When a transport robot runs a front corner into something, the sheet skirt must not fold before the contact edge has switched; a part behind each corner, 400 a year, takes up to 600 N rearwards, more than the tyres' grip can push. Measured from the robot's centre, x outward and y forward, the skirt's inner face is at x 288.5 and y 408.5 with a corner radius of 88.5, and its lower edge is 60 mm above the floor, but 38 mm round the corner, where the contact edge is bonded on. The frame offers an upright plate with its outer face at x 132.6, reaching to y 406.5, and a 25 mm square post centred on (230, 200.5), while a caster that swivels about (205, 290) sweeps a radius of 68.4 between them.

The part has to reach round the caster from the plate to the post, so I cut a bent arm from 3 mm S235 sheet by laser and weld both ends to the frame. It lies flat 60 mm above the floor, level with the top of the contact edge, and its outer edge follows the skirt 2 mm inside it. The shell can then be lowered past, and a push closes the gap at once.

The front leg is 24.5 mm wide. The side leg has only the room between skirt and caster: its inner edge is at x 275, 1.6 mm outside the sweep, which leaves 11.5 mm. A rearward push on it acts 38 mm outside the weld at the post, and bends the 25 mm deep root there with up to 23 N m, about 72 MPa. The leg is much weaker against a sideways blow, which I accept and would check with a push test.

The inner corner has a radius of 72 mm, and the root at the post 25 mm. The plate is flat with no handed features, so one part turned over fits the other side.

CAD program (build123d, mm):

```python
"""Corner stay. Backs the skirt's front corner, and passes a push on the contact edge to the frame's upright plate and square post. Turned over, it serves on either side.

It is drawn for the right side, with x and y from the robot's centre; z = 0 is its underside, 60 mm above the floor.
"""

from build123d import *

T_SKIN = 1.52
T_TOP = 3.04
BODY_W, BODY_L, BODY_R = 580, 820, 90
INNER_X, INNER_Y = BODY_W / 2 - T_SKIN, BODY_L / 2 - T_SKIN
CASTER_Y = 290
SEAT_IN = 77
TUBE = 25
LONG_X = 230
UPRIGHT_Y = CASTER_Y - SEAT_IN - TUBE / 2
BACKING_GAP = 2  # from the skirt to the webs and stays that back its front
STAY_IN_X, STAY_IN_Y, STAY_IN_R, STAY_ROOT_R = 275, 382, 72, 25  # the inner edge of each corner stay, clear of the front caster's swing
WHEEL_W = 45
TRACK = 450
HUB_IN = TRACK / 2 - WHEEL_W / 2
BEARING_W = 14
SPACER_L = 11
OUTER_BEARING = HUB_IN - SPACER_L - BEARING_W
INNER_BEARING = OUTER_BEARING - SPACER_L - BEARING_W
ARM_OUT = INNER_BEARING - 3
PIVOT_L = 70
PIVOT_STEP = 13.44
PIVOT_PLAY = 0.5
PIVOT_X = ARM_OUT - PIVOT_STEP + PIVOT_L / 2
BUSH_FLANGE_T = 3
FORK_HALF = PIVOT_L / 2 + BUSH_FLANGE_T + PIVOT_PLAY
WEB_X = PIVOT_X - FORK_HALF - T_TOP
KEEP = Mode.INTERSECT


def outline(points, mode=Mode.ADD):
    """A polygon through the points, whichever way they run."""
    points = list(points)
    area = sum(a[0] * b[1] - b[0] * a[1] for a, b in zip(points, points[1:] + points[:1]))
    Polygon(*(points if area > 0 else points[::-1]), align=None, mode=mode)


web, upright, rear, front = WEB_X + T_TOP, LONG_X + TUBE / 2, UPRIGHT_Y - TUBE / 2, UPRIGHT_Y + TUBE / 2
with BuildPart() as stay:
    with BuildSketch() as plan:
        outline([(web, BODY_L), (web, STAY_IN_Y), (STAY_IN_X, STAY_IN_Y), (STAY_IN_X, front), (upright, front), (upright, rear), (BODY_W, rear), (BODY_W, BODY_L)])
        fillet(plan.vertices().sort_by_distance((STAY_IN_X, STAY_IN_Y, 0))[0], STAY_IN_R)
        fillet(plan.vertices().sort_by_distance((STAY_IN_X, front, 0))[0], STAY_ROOT_R)
        RectangleRounded(2 * (INNER_X - BACKING_GAP), 2 * (INNER_Y - BACKING_GAP), BODY_R - T_SKIN - BACKING_GAP, mode=KEEP)
    extrude(amount=T_TOP)

result = stay.part
```
